A climbing prosthesis stands on a short rubber foot, and the rubber alone can't carry a climber on a narrow ledge. This part stiffens it from within. The rubber is moulded round it.

Datum: ankle axis, sole level; x rearward, z up.

- **Lever above:** ends in a tenon 25.8 × 11 mm with 4 mm corners, centred at x −34.3, end face at z −112. Two tapped M6 holes at x −40.3 and −28.3 take M6 × 12 screws from below.
- **Rubber outside:** from x −78 to 71; underside at z −123; 43 mm wide near the heel, narrow at the toe.
- **Rubber cover:** at least 1.5 mm below.
- **Loads:** 1 kN upward at x −73, or 1 kN at x 58.
- The rubber mustn't peel off.
- Wet use; 100 a year.

The toe load acts almost at the rubber's tip, so the keel must reach there: it ends at x −73.5, a little over 4 mm behind the tip. Its underside rises towards the toe and leaves about 4 mm of rubber to grip the ledge.

An 8 mm deep mortise holds the tenon with 0.04 mm of play each side. Its walls place the tenon and keep the keel from turning on it, but with that play they can't take the bending: the two screws do, by clamping the tenon's end face to the mortise's floor. 1 kN at x 58 levers about the tenon's rear edge, at x −21.5, with some 80 N m; the front screw, 18.9 mm from that edge, would need 4.2 kN to hold this alone. An M6 screw in A4-80 tightened to 10 N m clamps with about 8 kN, so both must be tightened to that torque and secured with threadlocker. Their heads are sunk from below.

Behind the mortise the heel is a cantilever that tapers in both views. At x −15, 73 N m on about 23 × 13 mm gives some 110 MPa; at x 20, 38 N m on 16 × 10.7 mm gives about 125 MPa. The rounded edges add a little.

It is milled from 7075. The anodised surface keys the primer that bonds the rubber, and three 3.6 mm holes let the rubber lock through the metal.

The model, in build123d:

```python
"""Keel."""

import math
from functools import cache
from build123d import *

LINK_T = 11
LEAD_IN = 0.3
SHOE_SCREW_HEAD = (10, 6, 5)
SHOE_CLEAR_D = 6.6
SHOE_SINK_D = 11
LINK_HUB_R, LINK_EDGE_R = 29.5, 4
LINK_BACK_FROM = -14  # angle on the hub where the rear edge leaves it
LINK_BACK = [(168, -31), (20, 45)]  # radius and sweep of each arc; both edges sweep into the upright tenon without a notch
LINK_FRONT = [(296, -11), (90, -19), (14, 30)]
NOSE_RISE, NOSE_R = 10, 10  # the lever's front edge runs so far straight up from the axle's height, then rounds over to the hub
TENON_END = -112
SHOE_SCREW_PITCH = 12  # evenly about the tenon's middle, where it is bent least
SHOE_ROWS = [(-123, -74, 67, 10.5, 27.5), (-122, -76.7, 69.5, 12.5, 29.8), (-120, -77.8, 70.8, 13.5, 31), (-117, -76.3, 70.2, 14, 31),
             (-110, -70, 66.5, 14.5, 30), (-100, -61.5, 60, 15.5, 27.5), (-90, -54, 53, 16.5, 24), (-80, -47.5, 46, 17, 20)]
SOLE_Z = SHOE_ROWS[0][0]
KEEL_COVER, KEEL_BLOCK_TOP, KEEL_EDGE_R = 1.5, -104, 1.5
KEEL_BOTTOM = SOLE_Z + KEEL_COVER
KEEL_PLAN = [(-73.5, 3.2, 3), (-60, 7.4, 40), (-24, 12.8, 40), (10, 8.8, 100), (60, 5, 4)]  # half of it: x, y, corner radius
KEEL_NOSE = [(-74, -116.8), (-51, KEEL_BLOCK_TOP)]  # its top in the side view, ahead of the mortise
KEEL_CHIN, KEEL_CHIN_R = [(-74, -118.5), (-50, KEEL_BOTTOM)], 20  # its underside rises to the tip, and leaves 4 of rubber where the toe edges
KEEL_TAIL, KEEL_ROOT_R = [(-17.5, KEEL_BLOCK_TOP), (-15, -108.5), (61, -110)], 5.5
KEEL_RISE, KEEL_RISE_R = [(-15, KEEL_BOTTOM), (61, -118)], 100  # its underside behind the mortise; the taper leaves an even 130 MPa under 1 kN on the heel
KEEL_HOLES, KEEL_HOLE_D = (-58, 49, 55), 3.6
MORTISE_PLAY = 0.04


def polar(radius, angle, centre=(0, 0)):
    return Vector(centre) + Vector(radius, 0).rotate(Axis.Z, angle)


def arc_chain(start, heading, arcs):
    """Arcs that flow one from the other, each given by its radius and its sweep to the left."""
    edges = []
    for radius, sweep in arcs:
        inward = heading + math.copysign(90, sweep)
        centre = polar(radius, inward, start)
        edges.append(Edge.make_three_point_arc(*(polar(-radius, inward + sweep * k / 2, centre) for k in range(3))))
        start, heading = edges[-1] @ 1, heading + sweep
    return edges


def link_edge():
    """The edge of the lever above, here called the link, in the side view: up the front, over the hub and down the back."""
    front = arc_chain(polar(LINK_HUB_R, 180), 270, LINK_FRONT)
    turn = 2 * math.degrees(math.atan(NOSE_RISE / (LINK_HUB_R - NOSE_R)))
    nose, = arc_chain((-LINK_HUB_R, NOSE_RISE), 90, [(NOSE_R, -turn)])
    back = arc_chain(polar(LINK_HUB_R, 180 - turn), 90 - turn, [(LINK_HUB_R, LINK_BACK_FROM - 180 + turn), *LINK_BACK])
    tenon_front, tenon_back = (Edge.make_line(edges[-1] @ 1, ((edges[-1] @ 1).X, TENON_END)) for edges in (front, back))
    return [tenon_front, *reversed(front), Edge.make_line(front[0] @ 0, nose @ 0), nose, Edge.make_line(nose @ 1, back[0] @ 0), *back, tenon_back]


TENON_FRONT, TENON_BACK = ((link_edge()[k] @ 1).X for k in (0, -1))
TENON_X, TENON_L = (TENON_BACK + TENON_FRONT) / 2, TENON_BACK - TENON_FRONT
SHOE_SCREWS = [(TENON_X + side * SHOE_SCREW_PITCH / 2, 0) for side in (-1, 1)]


def tenon_plan(play=0.0):
    with BuildSketch() as plan:
        with Locations((TENON_X, 0)):
            RectangleRounded(TENON_L + 2 * play, LINK_T + 2 * play, LINK_EDGE_R + play)
    return plan.sketch


def keel_plan():
    around = [*((x, -y, radius) for x, y, radius in KEEL_PLAN), *reversed(KEEL_PLAN)]
    with BuildSketch() as plan:
        with BuildLine():
            FilletPolyline([(x, y) for x, y, _ in around], radius=[radius for *_, radius in around], close=True)
        make_face()
    return plan.sketch


def keel_side():
    with BuildSketch() as side:
        Polygon(*KEEL_CHIN, *KEEL_RISE, *reversed(KEEL_NOSE + KEEL_TAIL), align=None)
        fillet(side.vertices().sort_by_distance(KEEL_TAIL[1])[0], KEEL_ROOT_R)
        fillet(side.vertices().sort_by_distance(KEEL_CHIN[1])[0], KEEL_CHIN_R)
        fillet(side.vertices().sort_by_distance(KEEL_RISE[0])[0], KEEL_RISE_R)
    return side.sketch


@cache
def make_keel():
    """It carries toe and heel; the rubber is bonded to it on a primer, and keys through its holes."""
    with BuildPart() as keel:
        with BuildSketch(Plane.XY.offset(KEEL_BOTTOM)):
            add(keel_plan())
        extrude(amount=KEEL_BLOCK_TOP - KEEL_BOTTOM)
        with BuildSketch(Plane.XZ):
            add(keel_side())
        extrude(amount=30, both=True, mode=Mode.INTERSECT)
        underside = keel.faces().filter_by(lambda face: face.normal_at().Z < -0.9)
        fillet([e for f in underside for e in f.edges() if sum(e in other.edges() for other in underside) == 1], KEEL_EDGE_R)
        with BuildSketch(Plane.XY.offset(TENON_END)):
            add(tenon_plan(MORTISE_PLAY))
        extrude(amount=KEEL_BLOCK_TOP - TENON_END, mode=Mode.SUBTRACT)
        chamfer(keel.faces().sort_by(Axis.Z)[-1].inner_wires()[0].edges(), LEAD_IN)
        with Locations([Pos(x, y, KEEL_BOTTOM) * Rot(X=180) for x, y in SHOE_SCREWS]):
            CounterBoreHole(SHOE_CLEAR_D / 2, SHOE_SINK_D / 2, SHOE_SCREW_HEAD[1])
        with Locations([(x, 0, KEEL_BLOCK_TOP) for x in KEEL_HOLES]):
            Hole(KEEL_HOLE_D / 2)
    return keel.part


result = make_keel()
```
